In a thermal evaporation chamber, stray metal vapour settles on the baseplate. Cover as much of the plate as you can with something thin that lies flat on it. It works in high vacuum near glowing sources, so it must not give off gas.

All positions are from the chamber's axis. The glass's gasket begins at 141.5 mm radius and must stay free. These stand on the plate and must touch it directly:

- 38 mm round heads at (0, 112), (-72, 0), (0, -113), (-113, 0), (65, -93), (-62, 93), (-86, -78)
- 20 mm bushes at (-26, -70), (0, -70), (26, -70), (0, 70)
- gas inlets, 18.5 mm over corners, at (81, 80), (-96, 52)
- the pump's cage, 96 mm, at (91, -10)

A source tray stands on top of your part. Its M3 screws pass at (±23, ±22), and the plate has two more M3 threads at (70, 46) and (-50, -52). Build rate: 40 a year.

Bare 304 sheet suits the vacuum and the heat, where paint or zinc would give off gas. At 0.5 mm it stays thin under the tray. It is laser cut, and electropolishing takes off the burr, so it lies flat.

The disc is 276 mm across and stops 3.5 mm short of the gasket. Its holes are a little larger than what stands in them: 39 mm for the heads, 21 mm for bushes and gas inlets. All of these therefore stand on the baseplate and not on the sheet.

The cage gets a 102 mm hole. That would reach 91.5 + 51 = 142.5 mm from the axis, past the disc's 138 mm edge, and leave two thin horns. So I cut these off with a notch 84 mm wide. The hole at (65, -93) is open to the edge too, as a slot 44 mm wide. It needn't be: a closed 39 mm hole would leave a 5 mm rim there and cover about 6 cm² more, so the slot should be left out before the sheet is cut. Corners at the rim are rounded to 5 mm.

Four of the six 3.4 mm screw holes are shared with the tray. The other two hold the shield when the tray is out.

The model, in build123d:

```python
"""Floor shield."""

from build123d import *

def corners_of(dx, dy, about=(0, 0)):
    return [(about[0] + i * dx / 2, about[1] + j * dy / 2) for i in (-1, 1) for j in (-1, 1)]


CLEAR = {2: 2.4, 3: 3.4, 4: 4.5, 5: 5.5, 6: 6.6, 8: 9}  # clearance holes
PORT_HEAD_D = 38
POST_AT, SHUTTER_AT, GAUGE_AT = (0, 112), (-72, 0), (-86, -78)
SENSOR_PORT = (0, -113)
PLATE_PORT = (-113, 0)
SIGNAL_PORTS = [(65, -93), (-62, 93)]  # crystal, holder motor
TOP_PORTS = [POST_AT, SHUTTER_AT, SENSOR_PORT, PLATE_PORT, *SIGNAL_PORTS]
GAS_INLETS = [(81, 80), (-96, 52)]  # vent, reactive gas
PUMP_AT = (91, -10)
CAGE_D = 96
SHIELD_D, SHIELD_T, SHIELD_R, SHIELD_SCREWS = 276, 0.5, 5, [(70, 46), (-50, -52)]
SOURCE_PITCH = 26
PIN_Y = 70
SOURCE_X = [-SOURCE_PITCH, 0, SOURCE_PITCH]
PINS = [*[(x, -PIN_Y) for x in SOURCE_X], (0, PIN_Y)]  # the last is the common
BUSH_D = 20
TRAY_SCREWS = (46, 44)
CUT, HERE = Mode.SUBTRACT, [(0, 0)]


def oblong(w, h, r=0, at=HERE):
    with BuildSketch() as sketch:
        with Locations(*at):
            RectangleRounded(w, h, r) if r else Rectangle(w, h)
    return sketch.sketch


def slot(width, *points):
    """A round-ended slot along a line of points."""
    with BuildSketch() as sketch:
        for a, b in zip(points, points[1:]):
            SlotCenterPoint((Vector(a) + Vector(b)) / 2, b, width)
    return sketch.sketch


def pad(sketch, z0, z1, on=Plane.XY, mode=Mode.ADD):
    extrude(on.offset(z0) * sketch, z1 - z0, dir=on.z_dir, mode=mode)


def pocket(sketch, z0, z1, on=Plane.XY):
    pad(sketch, z0, z1, on, CUT)


def boss(d, z0, z1, at=HERE, on=Plane.XY, mode=Mode.ADD):
    with BuildSketch() as sketch:
        with Locations(*at):
            Circle(d / 2)
    pad(sketch.sketch, z0, z1, on, mode)


def bore(d, z0, z1, at=HERE, on=Plane.XY):
    boss(d, z0, z1, at, on, CUT)


with BuildPart() as shield:
    boss(SHIELD_D, 0, SHIELD_T)
    bore(CAGE_D + 6, 0, SHIELD_T, [PUMP_AT])
    pocket(oblong(60, 84, at=[(PUMP_AT[0] + 30, PUMP_AT[1])]), 0, SHIELD_T)
    pocket(slot(PORT_HEAD_D + 6, SIGNAL_PORTS[0], Vector(SIGNAL_PORTS[0]) * 2), 0, SHIELD_T)
    fillet([e for e in shield.edges().filter_by(Axis.Z) if e.center().length > SHIELD_D / 2 - 0.1], SHIELD_R)
    bore(PORT_HEAD_D + 1, 0, SHIELD_T, [*TOP_PORTS, GAUGE_AT])
    bore(BUSH_D + 1, 0, SHIELD_T, PINS + GAS_INLETS)
    bore(CLEAR[3], 0, SHIELD_T, corners_of(*TRAY_SCREWS) + SHIELD_SCREWS)

result = shield.part
```
